A vacuum capacitor stands on this ring, which is also its lower electrical terminal. The ring passes 215 A rms at up to 2.7 MHz, and the lower end's heat, from the copper end plate into a flat strap.

Take the seat in the end plate as datum, with the unit upside down. The seat is 130.06 mm across and 0.5 mm deep, and the plate has vacuum behind it. Around it stands the plate's rim, 152 mm inside and 158 mm outside, which ends in a weld 10 mm above the seat. The strap may be wider than the rim and must not touch the weld.

The strap has six holes for M6 bolts on a 118 mm circle and needs a flat contact land from 106 to 130 mm across, less broken edges. Its bolts are tightened to 3 N·m. The joint to the plate must survive a 450 °C bake. The unit weighs up to 12 kg and is used in a dry cabinet. We need 1,000 rings a year.

The land fixes the ring at 130 by 106 mm. It is turned from copper tube, because in solid bar the core would be (106 / 130)² = 66% of the metal. Oxygen-free copper carries the current and heat, and brazes into the plate's seat over the whole ring.

At 13 mm high, the contact face stands 3 mm beyond the weld, so a wide, flat strap clears it.

Brazing leaves the copper soft, which decides the thread depth. A bolt at 3 N·m pulls with about 3 / (0.2 × 0.006) = 2,500 N. Over 9 mm of M6 thread that is 2,500 / (π × 6 × 9) = 15 MPa in shear; 6 mm of thread would see 22 MPa.

The holes are drilled 11 mm deep at full diameter. The point of the 5 mm drill goes 2.5 / tan 59° = 1.5 mm deeper. The last 0.5 mm stays solid, so they never break into the brazed face. On the 118 mm circle each thread has 3 mm of copper on either side. Both edges of the contact face are chamfered 0.5 mm, which leaves it flat from 107 to 129 mm.

The part in CadQuery (millimetres):

```python
"""Lower terminal ring."""

import cadquery as cq

EDGE = 0.5
LOWER_RIM = 3
WELL = 10
LOWER_FACE = LOWER_RIM + WELL
RING_D = 130
RING_BORE = 106
LOWER_RING_H = LOWER_FACE
TERMINAL_M, TERMINAL_PCD, TERMINAL_N, TERMINAL_AT = 6, 118, 6, 30
TERMINAL_DEPTH = 9
PITCH = {3: 0.5, 4: 0.7, 6: 1}


def drill_depth(m, depth):
    return depth + 2 * PITCH[m]


def tube(bore, d, height):
    return cq.Workplane("XY").circle(d / 2).circle(bore / 2).extrude(height)


height = LOWER_RING_H

piece = tube(RING_BORE, RING_D, height).faces(">Z").edges().chamfer(EDGE)

# Blind tapped holes: the thread, then the deeper tapping drill
for d, depth in (
    (TERMINAL_M, TERMINAL_DEPTH),
    (TERMINAL_M - PITCH[TERMINAL_M], drill_depth(TERMINAL_M, TERMINAL_DEPTH)),
):
    piece = (
        piece.faces(">Z")
        .workplane(origin=(0, 0, height))
        .polarArray(TERMINAL_PCD / 2, TERMINAL_AT, 360, TERMINAL_N)
        .hole(d, depth)
    )

result = piece
```
